Two of these shafts carry a test table's middle frame, one at each end of its axis; eight a year. Distances run outward from the frame's face.

- **Frame:** 180 mm register, 7 deep; 12 M12 on 210; a 10 mm dowel at radius 105, its hole reamed through shaft and frame together.
- **Bearings:** two, 160 bore × 28, from 52 to 118; then an M160 × 3 locknut, 25 wide.
- **Motor rotor:** bore 100, seated at 210, 8 M8 on 128.
- **Lock or encoder hub:** bore 100, up to 329; 8 M8 on 85. The encoder's hub has an 8 mm dowel at radius 42.5; the lock's has two opposite 14 × 9 × 70 keys instead.
- **Slip ring:** 66 mm round, entering from the outer end to 33; its leads leave at the frame.
- **Holding pin:** 10 mm, radial, at 16, opposite the frame's dowel, entering 8 mm.

Shaft and screws go in from outside, through a 250 mm bore. The lock holds 2,000 N m; the frame weighs 4.5 kN.

Everything slides on from the outer end, so the diameters only step down: flange 240, neck 176, journal 160, rotor seat 154, tail 100 mm. The 240 mm flange passes the 250 mm bore, and the screw heads on 210 stay inside it.

A 70 mm bore runs right through for the slip ring and its leads. That leaves the tail a 15 mm wall, and 9.5 mm under the 5.5 mm keyways. Taken as an 89/70 mm tube, it sees 23 MPa in shear at 2,000 N m. Each key presses on the shaft with 20 kN over 56 × 5.5 mm, or 65 MPa.

Both ends use the same shaft, so the keyways at the encoder and the 8 mm dowel hole at the lock stay empty; one program and one spare cover both. The spare's 10 mm dowel hole is left undersize; as the frame's is already reamed, the two are opened together to 12 mm when the spare is fitted, and take a 12 mm dowel.

It is turned from quenched and tempered 42CrMo4 round bar and bored through, as hollow bar this thick isn't stocked with so small a bore, and its fits are ground. The flange is 25 mm thick, enough to hold the pin's 11 mm hole.

The model, in CadQuery:

```python
"""Yaw shaft."""

import math
import cadquery as cq

THREAD_PITCH = {4: 0.7, 5: 0.8, 6: 1, 8: 1.25, 10: 1.5, 12: 1.75, 16: 2, 20: 2.5, 24: 3, 30: 3.5}
CLEARANCE = {4: 4.5, 5: 5.5, 6: 6.6, 8: 9, 10: 11, 12: 13.5, 16: 17.5, 20: 22}
LEAD_IN = 1
DRILL_POINT = 0.3  # times the drill
PILOT_PLAY, TAIL_PLAY = 0.06, 0.03  # off the diameter of a spigot, and of a shaft's tail
FITTING_T = 5  # nominal thickness of a shim that is ground to suit


class Screws:
    """A set of screws: thread, length, the thickness that they clamp, and their bolt circle."""

    def __init__(self, m, length, grip, count, diameter):
        self.m = m
        self.length = length
        self.grip = grip
        self.count = count
        self.diameter = diameter

    @property
    def reach(self):
        return math.ceil(self.length - self.grip + 2 * THREAD_PITCH[self.m])

    def at(self, z=0):
        """Spots on a bolt circle, the first half a step off the x axis."""
        return cq.Workplane("XY", origin=(0, 0, z)).polarArray(self.diameter / 2, 180 / self.count, 360, self.count)


HOUSING_FROM = 520
HOUSING_COVER = (490, 15)
PLATE_SPIGOT = 4
END_FLANGE = 6
KEY_INSET = 5  # from a shaft's end to its keyways
STOW_AXIS = 14
STOW_PIN = 10
STOW_STROKE = 10

# Stations are distances from the crossing of the three axes.
face = 470  # station where the shaft meets the gimbal that it carries
spigot = (180, 6)  # diameter, length
flange = (240, 25)  # diameter, length
bore = 70
shaft_screws = Screws(12, 45, 25, 12, 210)
dowel_d, dowel_spot = 10, (0, -105)
rings = (160, 220, 28, 9)  # bore, outside, width, thickness of a ring
first = 522  # station of the inboard bearing
gap = 10  # between the two bearings
nut = (190, 25, 3)  # outside, width, pitch
rotor = (200, 10)  # bore of its magnet ring, thickness of its inward flange, which fits the tail
rotor_seat = 154
rotor_screws = Screws(8, 25, 10, 8, 128)
mouth = 705  # station of the housing's outer face
plate = (500, 12)  # outside, thickness
tail = 100
tail_screws = Screws(8, 25, 2 * END_FLANGE, 8, 85)
tail_dowel_d, tail_dowel_length = 8, 20
unit_h = 80
key_width, key_height, key_length, key_in_shaft = 14, 9, 70, 5.5
stow = HOUSING_FROM - HOUSING_COVER[1]  # station of the face that carries the stow bracket's shim

last = first + 2 * rings[2] + gap
neck = min(rings[0] + 2 * rings[3] - 2, flange[0])

# From the shaft's face
journal_start = first - face
thread_stop = last - face + nut[1] + 4
shoulder = mouth - PLATE_SPIGOT - rotor_screws.m - 3 - rotor[1] - face
end = mouth + plate[1] + unit_h + 2 - face


def broken(corners):
    """The (radius, z) points of a closed outline of (diameter, z) corners; a third number is a corner's chamfer."""
    points = []
    for before, corner, after in zip(corners[-1:] + corners, corners, corners[1:] + corners[:1]):
        here = cq.Vector(corner[0] / 2, corner[1])
        if len(corner) == 2:
            points.append(here)
        else:
            points += [here + (cq.Vector(c[0] / 2, c[1]) - here).normalized() * corner[2] for c in (before, after)]
    return [(p.x, p.y) for p in points]


def sink(part, spots, drill, depth):
    """Cuts blind holes with a drill point, each sunk along -z of its place."""
    tool = (
        cq.Workplane("XZ")
        .polyline([(0, 0), (drill / 2, 0), (drill / 2, -depth), (0, -depth - DRILL_POINT * drill)])
        .close()
        .revolve(360, (0, 0, 0), (0, 1, 0))
        .val()
    )
    return part.cut(spots.eachpoint(lambda loc: tool.moved(loc), True))


def tap(part, screws, z):
    """Cuts the blind tapped holes of a set of screws."""
    pitch = THREAD_PITCH[screws.m]
    drill = math.ceil((screws.m - pitch) * 10 - 1e-6) / 10
    part = sink(part, screws.at(z), drill, screws.reach + 3 * pitch)
    return part.cut(screws.at(z).circle(screws.m / 2).extrude(-screws.reach))


# Spigot, flange, neck, journal, thread, rotor shoulder and tail
spigot_d, journal, tail_d = spigot[0] - PILOT_PLAY, rings[0], tail - TAIL_PLAY
profile = [
    (bore, -spigot[1], LEAD_IN),
    (spigot_d, -spigot[1], LEAD_IN),
    (spigot_d, 0),
    (flange[0], 0, LEAD_IN),
    (flange[0], flange[1], LEAD_IN),
    (neck, flange[1]),
    (neck, journal_start, 0.5),
    (journal, journal_start),
    (journal, thread_stop, 0.7 * nut[2]),
    (rotor_seat, thread_stop),
    (rotor_seat, shoulder, LEAD_IN),
    (tail_d, shoulder),
    (tail_d, end, LEAD_IN),
    (bore, end, LEAD_IN),
]
part = cq.Workplane("XZ").polyline(broken(profile)).close().revolve(360, (0, 0, 0), (0, 1, 0))

# Keyways
keyway = (
    cq.Workplane("XZ", origin=(0, -(tail / 2 - key_in_shaft), end - KEY_INSET - key_length / 2))
    .slot2D(key_length, key_width, 90)
    .extrude(key_height)
)
part = part.cut(keyway).cut(keyway.rotate((0, 0, 0), (0, 0, 1), 180))

# Screws and dowel through the flange
part = part.cut(shaft_screws.at().circle(CLEARANCE[shaft_screws.m] / 2).extrude(flange[1]))
part = part.cut(cq.Workplane("XY").pushPoints([dowel_spot]).circle(dowel_d / 2).extrude(flange[1]))

# Stow pin's hole in the flange's rim
stow_spot = cq.Workplane("ZX", origin=(0, flange[0] / 2, 0)).pushPoints([(stow - FITTING_T - STOW_AXIS - face, 0)])
part = sink(part, stow_spot, STOW_PIN + 1, STOW_STROKE + 2)

# Rotor's and tail's screws, and the tail's dowel
part = tap(part, rotor_screws, shoulder)
part = tap(part, tail_screws, end)
tail_dowel_spot = cq.Workplane("XY", origin=(0, 0, end)).pushPoints([(tail_screws.diameter / 2, 0)])
part = sink(part, tail_dowel_spot, tail_dowel_d, tail_dowel_length - END_FLANGE + 2)

result = part
```
